- Shows a mower's cutting height. A pin, 3.3 mm across at its tip and 4.2 mm at its root, rises inside this part; the owner reads its tip from outside.
- Datum: the seat face round the socket, on the pin's axis.
- Tip: 2.4 mm above the seat at the 25 mm cut, 32.4 mm above it at 55 mm. Mark every 5 mm.
- Socket: 10.2 mm bore, 8 mm deep. At its mouth is a seat for a 10 x 2 O-ring, 14.3 mm across at the top.
- A boss for a 2.9 mm screw stands 10 mm to one side.
- A knob turns 9 mm from the axis, 80° round from the screw's side, from 3.7 mm above the seat.
- A wall stands 7.4 mm from the axis, on the side away from the knob, and rises past the seat.
- A hatch closes 37 mm above the seat.
- Rain can stand round it; none may get in. Knocks from fingers.
- 20,000 a year.

Clear and tough against knocks means polycarbonate, injection moulded in a polished mould. The part is a tube shut at its top, so the only joint to seal is at the socket.

A spigot, 10 mm across and 8 mm long, goes down through the O-ring, with a chamfered end that leads it in. Above the seat the tube is 9.4 mm across and about 35 mm high. It clears the hatch by nearly 2 mm and the knob by over 4 mm. The bore narrows from 6.6 to 5.6 mm, which leaves the pin free all the way.

Seven rings are engraved, 0.4 mm deep, at 5 mm steps. They would lock the part in a mould that opens along its axis, so the mould parts lengthwise and a slide forms the bore and, with a second pin, the screw's hole. The parting line then crosses the O-ring's land and has to be kept fine.

A flange 1.6 mm thick has an ear for the one screw and reaches 8 mm the other way, over the O-ring seat's mouth. It is 14 mm wide, which leaves only 0.2 mm to the wall.

CAD program (CadQuery, mm):

```python
"""Sight glass. Clear sight glass along x, shut at its top, with a ring engraved for each 5 mm of cutting height and an ear for its screw.
x points up from the seat face, where it is 0; WELL_Z, GAUGE_SEAT and GAUGE_LOW are heights over the ground."""

import math
import cadquery as cq

CUT_LOW = 25
CUT_HIGH = 55


def slope(degrees):
    return math.tan(math.radians(degrees))


WELL_Z = 193
GAUGE_D = 10
GAUGE_SEAT = WELL_Z + 2.6
GAUGE_SPIGOT = 8
GAUGE_LOW, GAUGE_STEP = GAUGE_SEAT + 2.4, 5               # its ring for the lowest cut, and the step from ring to ring
GAUGE_FLANGE = 1.6
GAUGE_EAR = 10
GAUGE_HEEL = 8                      # opposite the screw its flange reaches this far, over the mouth of the O-ring's seat
RING_LEAD = (1.5, 20)

r, rings = GAUGE_D / 2, [GAUGE_LOW - GAUGE_SEAT + h for h in range(0, CUT_HIGH - CUT_LOW + 1, GAUGE_STEP)]
top, draft = rings[-1] + 1.2, (r + 3) * slope(0.6)

flange = (
    cq.Workplane("YZ")
    .slot2D(2 * GAUGE_HEEL, GAUGE_D + 4)
    .extrude(GAUGE_FLANGE)
    .moveTo(r, 0)
    .slot2D(2 * (GAUGE_EAR - r) + 7, 7)
    .extrude(GAUGE_FLANGE)
    .moveTo(0, 0)
    .circle(r - 1)
    .moveTo(GAUGE_EAR, 0)
    .circle(1.6)
    .cutBlind(GAUGE_FLANGE)
)
# the flange's draft, to both sides of the parting
drafted = (
    cq.Workplane("XZ")
    .polyline([(0, 0), (draft, -r - 3), (GAUGE_FLANGE - draft, -r - 3), (GAUGE_FLANGE, 0), (GAUGE_FLANGE - draft, r + 3), (draft, r + 3)])
    .close()
    .extrude(2 * GAUGE_EAR, both=True)
)
flange = flange.intersect(drafted)

tube = (
    cq.Workplane("XY")
    .polyline([(-GAUGE_SPIGOT, 3.3), (0.1 - GAUGE_SPIGOT, r - 0.5), (RING_LEAD[0] - GAUGE_SPIGOT, r), (1, r), (1, r - 0.3), (top + 0.6, r - 0.3),
               (top + 1.5, r - 1.3), (top + 1.7, 0), (top, 0), (top, 2.8)])
    .close()
    .revolve(360, (0, 0), (1, 0))
)
grooves = cq.Workplane("XY")
for x in rings:
    grooves = grooves.polyline([(x, r - 0.7), (x + 0.5, r - 0.2), (x - 0.5, r - 0.2)]).close()
tube = tube.cut(grooves.revolve(360, (0, 0), (1, 0)))

result = flange.union(tube)
```
